- Sleeve between a mounting screw and the rubber grommet in a model servo's lug. It carries the screw's clamping force, so that the rubber keeps its spring.
- Datum: the plywood tray's face, on the screw's axis.
- Grommet: bore 3.0 mm, 5.0 mm long, 6 mm across, bore edges rounded 0.3 mm. The sleeve is pushed in from the tray side and must not pull through.
- Screw: 2 mm, tightened by hand. It should squeeze the grommet by about half a millimetre and then stop hard.
- At motor stall: 16 N sideways and 46 N along the screw.
- Damp grass, vibration.
- Four per servo, 120,000 a year.

At 120,000 a year a drawn cup is far quicker than a turned sleeve, so I draw it from 0.35 mm brass strip, C260, which draws deeply and doesn't rust.

The flange, 4.6 mm across, lies on the tray and spreads the rubber's push. The body is 3.2 mm outside, 0.1 mm a side tighter than the grommet's bore, so it stays put before the screw is in. Overall height is 4.8 mm. The grommet starts on top of the flange and ends at 5.35 mm, so the screw head squeezes it by 0.55 mm and then meets metal.

The cup's bottom becomes the upper end. It is pierced to 2.1 mm, which centres the 2 mm screw and leaves a ring for its head. The rounded nose leads the eyelet into the rubber, and the 0.3 mm radius between flange and body matches the grommet's edge.

The model, in build123d:

```python
"""Eyelet. A drawn cup with its bottom pierced; the rounded nose leads it into the grommet."""

from build123d import *

EYELET_D, EYELET_T, EYELET_H = 3.2, 0.35, 4.8
EYELET_FLANGE = 4.6
EYELET_R = 0.3
EYELET_NOSE_R = 0.1
EYELET_HOLE = 2.1
flange = EYELET_FLANGE
hole = EYELET_HOLE

with BuildPart() as eyelet:
    with BuildSketch(Plane.XZ) as section:
        bore, outside, floor = EYELET_D / 2 - EYELET_T, EYELET_D / 2, EYELET_H - EYELET_T
        Polygon((bore, 0), (flange / 2, 0), (flange / 2, EYELET_T), (outside, EYELET_T), (outside, EYELET_H),
                (hole / 2, EYELET_H), (hole / 2, floor), (bore, floor), align=None)
        for corner, radius in (((bore, 0), EYELET_R + EYELET_T), ((outside, EYELET_T), EYELET_R),
                               ((outside, EYELET_H), EYELET_NOSE_R + EYELET_T), ((bore, floor), EYELET_NOSE_R)):
            fillet(section.vertices().sort_by_distance(corner)[0], radius)
    revolve(axis=Axis.Z)

result = eyelet.part
```
